- Four hydraulic hoses climb a robot's arm beside one of its legs. This part shields them from knocks and keeps them in their lane.
- The hoses run along a flat 4 mm aluminium plate, which stands square to the leg's side face. Datums are the plate's face and that side face.
- Hoses: 6 mm outside. Their middles are 14 and 24 mm from the leg, in two layers 16 and 23 mm above the plate.
- They run straight for 180 mm, and are tied at both ends of that run.
- The plate may be drilled, and its back can be reached with a spanner.
- Someone may lean on it with 300 N. Rain, mud and oil.
- 20 a year.

An upturned channel is the whole answer: its back shields the hoses and its two edges stand on the plate, so a 300 N push goes straight into the plate and never reaches a hose.

It is sawn from stock 6063 channel, 45 × 40 mm with 3 mm walls, which needs only two drilled holes. That leaves a passage 39 mm wide and 37 mm high. The upper hoses reach 26 mm above the plate, so they keep 11 mm of air. The channel stands about 4 mm clear of the leg.

At 165 mm long it leaves both ties free at the ends of the straight run. The two 5.5 mm holes are 144 mm apart and 14 mm off centre, on the side away from the leg. Long M5 screws can then pass beside the hoses and not between them. Each goes through a sleeve, 10 mm outside and 37 mm long, that stands between the plate and the channel's back; without it, tightening the screw would bend the back. Powder coat protects it.

CAD program (CadQuery, mm):

```python
"""Hose guard, drawn lying on its back.

x runs along the hoses, y away from the leg, and z from the back's outer face to the edges that stand on the plate, at z = 40.
"""

import cadquery as cq

GUARD, GUARD_WALL, GUARD_SCREWS = (45, 40, 165), 3, [(14, -72), (14, 72)]
CLEAR = {3: 3.4, 4: 4.5, 5: 5.5, 6: 6.6, 8: 9, 10: 11, 12: 13.5}  # ISO 273
STANDING = (True, True, False)

width, height, length = GUARD
inner = width / 2 - GUARD_WALL

channel = (
    cq.Workplane("XY", origin=(0, 0, GUARD_WALL))
    .box(length, 2 * inner, height - GUARD_WALL, centered=STANDING)
)
screws = (
    cq.Workplane("XY")
    .pushPoints([(y, x) for x, y in GUARD_SCREWS])
    .circle(CLEAR[5] / 2)
    .extrude(GUARD_WALL)
)
guard = (
    cq.Workplane("XY")
    .box(length, width, height, centered=STANDING)
    .cut(channel)
    .cut(screws)
)

result = guard
```
